Inside a wearer's own right trainer, this strap passes the lift of a rope to his forefoot, 73 mm ahead of the ankle: 60 N in use and about 105 N at the motor's limit. Seen from the front, with the foot's middle and the ground as datum, it hangs from a level 5 mm pin, 20 mm to the outer side and 116 mm up, in a fork with a gap of 21 mm. It has to lift an insole that is about 60 mm wide and lies on the shoe's floor, 22 mm up. The foot's top is 76 mm up there, the shoe leaves room to 91 mm and 38 mm to either side, and the only way out is an 11 mm gap beside the tongue. Its length round the foot must be set from 280 to 330 mm without tools; 20 a year.

The strap has to share a shoe with a foot, so it must be thin and have no buckle. I use webbing 20 mm wide, which fits the fork's 21 mm gap, and 1.5 mm thick. Two runs carry the pull: 105 N on 2 × 20 × 1.5 mm is 1.75 MPa.

It is one length, cut with sealed edges. It goes down the outer side, under the insole, up the inner side and over the instep, then out beside the tongue to the pin. Going under the insole means that the rope lifts the sole of the foot, where a loop over the instep alone would only drag on the laces.

At the pin it folds back, returns through the same gap and lies on its own first end, over the outer side of the foot. Hook-and-loop between the two layers sets the length. The layers are spaced 1.5 mm apart for that. The tail runs 9 mm past the outer bend, so some overlap is left when the strap is let right out.

The model, in CadQuery:

```python
"""Forefoot strap."""

import math
import cadquery as cq

FOOTBED = 22
WEBBING = 1.5
LOOP_T, HOOK_T = 1, 0.5  # the two halves of hook-and-loop, pressed shut
FASTENER = LOOP_T + HOOK_T
NARROW = 20
FOREFOOT_Y = -20
FOREFOOT_TOP = 116
INSTEP, LACING, INSOLE_EDGE = ((5, 53, 30), (-16, 46, 20)), ((87, 5), (80, 10)), (31, 5)
FOREFOOT_TAIL = 9  # its free end laps so far past the outer arch, and still grips when the loop is let right out
STRAP_FOLD = 3.4


def polar(angle, radius=1.0):
    return cq.Vector(math.cos(math.radians(angle)), math.sin(math.radians(angle))) * radius


def straights(turns):
    """The straight runs of a strap that passes round turns (x, y, radius; + turns left): start, end and left-hand normal of each."""
    runs = []
    for (x0, y0, r0), (x1, y1, r1) in zip(turns, turns[1:]):
        heading = math.degrees(math.atan2(y1 - y0, x1 - x0) - math.asin((r1 - r0) / math.hypot(x1 - x0, y1 - y0)))
        left = polar(heading + 90)
        runs.append((cq.Vector(x0, y0) - left * r0, cq.Vector(x1, y1) - left * r1, left))
    return runs


def beside(turns, first, last, reach, out):
    """The turns of a tape that lies that far to the right of a strap's middle; it reaches so far along two of the strap's straight runs."""
    runs = straights(turns)
    (a, b, left), (c, d, normal) = runs[first], runs[last]
    start, end = b - (b - a).normalized() * reach[0] - left * out, c + (d - c).normalized() * reach[1] - normal * out
    return [(start.x, start.y, 0), *[(x, y, radius + out) for x, y, radius in turns[first + 1:last + 1]], (end.x, end.y, 0)]


def strap_profile(turns, thick):
    """The edge view of a strap; the radii are those of its middle."""
    there = straights(turns)
    back = [(b, a, left * -1) for a, b, left in reversed(there)]
    first = there[0][0] + there[0][2] * (thick / 2)
    profile = cq.Workplane("XY").moveTo(first.x, first.y)
    for runs in (there, back):
        for i, (a, b, left) in enumerate(runs):
            start, end = a + left * (thick / 2), b + left * (thick / 2)
            if i > 0:
                profile = profile.tangentArcPoint((start.x, start.y), relative=False)
            elif runs is back:
                profile = profile.lineTo(start.x, start.y)
            profile = profile.lineTo(end.x, end.y)
    return profile.close()


SIDES = (-1, 1)
LAP = WEBBING + FASTENER  # from a strap's middle to that of the tail that laps it


def forefoot_turns():
    """Down the foot's outer side, under the insole, over the instep and out beside the tongue; from the fork's pin it goes back in, on to its first end."""
    (inner, (y, z, arch)), ((z_in, r_in), (z_out, r_out)), (edge, corner) = INSTEP, LACING, INSOLE_EDGE
    return [(FOREFOOT_Y - STRAP_FOLD + LAP, FOREFOOT_TOP - 8, 0), (FOREFOOT_Y - STRAP_FOLD - r_out, z_out, -r_out - LAP), (y, z, arch - LAP), *[(side * edge, UNDER_INSOLE + corner, corner) for side in SIDES],
            inner, (FOREFOOT_Y + STRAP_FOLD + r_in, z_in, -r_in), (FOREFOOT_Y, FOREFOOT_TOP, STRAP_FOLD)]


UNDER_INSOLE = FOOTBED + WEBBING / 2

turns = [*forefoot_turns(), *beside(forefoot_turns(), 0, 2, (0, FOREFOOT_TAIL), LAP)[1:]]  # its loop is set from 280 to 330 round
result = strap_profile(turns, WEBBING).extrude(NARROW / 2, both=True)
```
